Design the rod that carries the force of a double-acting air cylinder from its piston to a machine's fork. Zero is the rod's outer tip; positions are with the rod retracted. It slides 50.5 mm outwards.

- Fork end: M10x1.25 to ISO 4395, 22 mm long, with a lock nut tightened to 12 Nm.
- The cylinder's nose ends at 28 mm. A wiper and lip seal touch the rod from 28.4 to 34, and a bush of 10.02 mm bore guides it from 36 to 51.
- The piston's front face is at 126.25 mm. The piston is 13 mm long, bored 7 mm for the first 9.5 mm and 6.2 mm beyond. A standard M6 nut, 5.2 mm high, holds it at 5 Nm.
- Nothing may pass 155 mm, where air enters.
- End blow about 1.9 kN; side load 5 N at the tip.
- Damp, dusty, wiped with detergent; no oil in the air.
- Quantity: 20,000 a year.

A plated steel rod would be bare at its threads, so I use stainless 304 bar, ground to 9.98 mm for 0.04 mm of play in the bush. The ends are turned and threaded.

The fork thread's crests are 9.95 mm, so it passes through the bush without scraping the lining. Four milled flats, 8 mm across, hold the rod while either nut is tightened. Their 30 degree ramps end at 27.7 mm, outside the nose, so the seal rests on round shank. At assembly the ramps also lead its lip up onto the shank.

At the piston end a 6.95 mm seat centres the piston, with a thin gap for adhesive. The shoulder takes the thrust. An 11 mm M6 stud ends at 146.25 mm. At 5 Nm it carries 4.2 kN / 20.1 mm² = 207 MPa. Annealed 304 yields near that, so the bar must be cold drawn.

CAD program (build123d, mm):

```python
"""Piston rod."""

from math import radians, tan
from build123d import *

STROKE = 50
TRAVEL = STROKE + 0.5  # the middle of the stroke's tolerance, +1/0
EDGE = 0.3  # chamfer on turned edges
BLOCK_L = 16
SPIGOT_L = 9
LEAD_IN = 0.7
BUMPER_PROUD = 0.75
SEAT_D = 7
ROD_D, ROD_OUT = 10, 50
SHANK_D = 9.98  # 10 f7, for the bush
TIP_L = 22
TIP_CHAMFER = 0.9
CREST_D = 9.95  # 6g, under the shank, so the thread passes clear of the bush's lining
TIP_RELIEF_D, RELIEF_W = 8.2, 2
FLATS_AF, FLATS_L, FLATS_R, FLATS_RAMP = 8, 4, 1, 30  # the ramps lead the seal's lip up onto the shank
SEAT_L, SEAT_PLAY = 9, 0.05  # room for the adhesive
STUD_D = 6
STUD_L = 11
STUD_CHAMFER = 0.7
INNER_Z = BLOCK_L + SPIGOT_L
PISTON_Z = INNER_Z + BUMPER_PROUD + TRAVEL
SHOULDER_Z = ROD_OUT + PISTON_Z
ROD_L = SHOULDER_Z + SEAT_L + STUD_L
RAMP_H = (ROD_D - FLATS_AF) / 2
RAMP_L = RAMP_H / tan(radians(FLATS_RAMP))
SHANK_R, SEAT_R = SHANK_D / 2, (SEAT_D - SEAT_PLAY) / 2
TIP = [(CREST_D / 2 - TIP_CHAMFER, 0), (CREST_D / 2, TIP_CHAMFER), (CREST_D / 2, TIP_L - RELIEF_W)]
STUD = [(STUD_D / 2 - STUD_CHAMFER, ROD_L), (STUD_D / 2, ROD_L - STUD_CHAMFER), (STUD_D / 2, ROD_L - STUD_L),
        (SEAT_R, ROD_L - STUD_L - LEAD_IN), (SEAT_R, SHOULDER_Z)]


def half_section(*points):
    """A face of (radius, z) corners, to revolve about z."""
    with BuildSketch(Plane.XZ) as sketch:
        Polygon(*points, align=None)
    return sketch.sketch


def band(outer, inner, z, width):
    """The half section of a plain ring or groove."""
    return half_section((inner / 2, z), (outer / 2, z), (outer / 2, z + width), (inner / 2, z + width))


with BuildPart() as part:
    revolve(half_section((0, 0), *TIP, (SHANK_R - EDGE, TIP_L), (SHANK_R, TIP_L + LEAD_IN),
                         (SHANK_R, SHOULDER_Z), *reversed(STUD), (0, ROD_L)))
    revolve(band(ROD_D, TIP_RELIEF_D, TIP_L, -RELIEF_W), mode=Mode.SUBTRACT)
    with BuildSketch(*[Plane.ZX.rotated((0, 0, turn)) for turn in range(0, 360, 90)]) as flat:
        with Locations((TIP_L + FLATS_L / 2, FLATS_AF / 2)):
            Trapezoid(FLATS_L + 2 * RAMP_L, RAMP_H, 180 - FLATS_RAMP, align=(Align.CENTER, Align.MIN))
        fillet(flat.vertices().group_by(Axis.Y)[0], FLATS_R)
    extrude(amount=FLATS_AF / 2, both=True, mode=Mode.SUBTRACT)

result = part.part
```
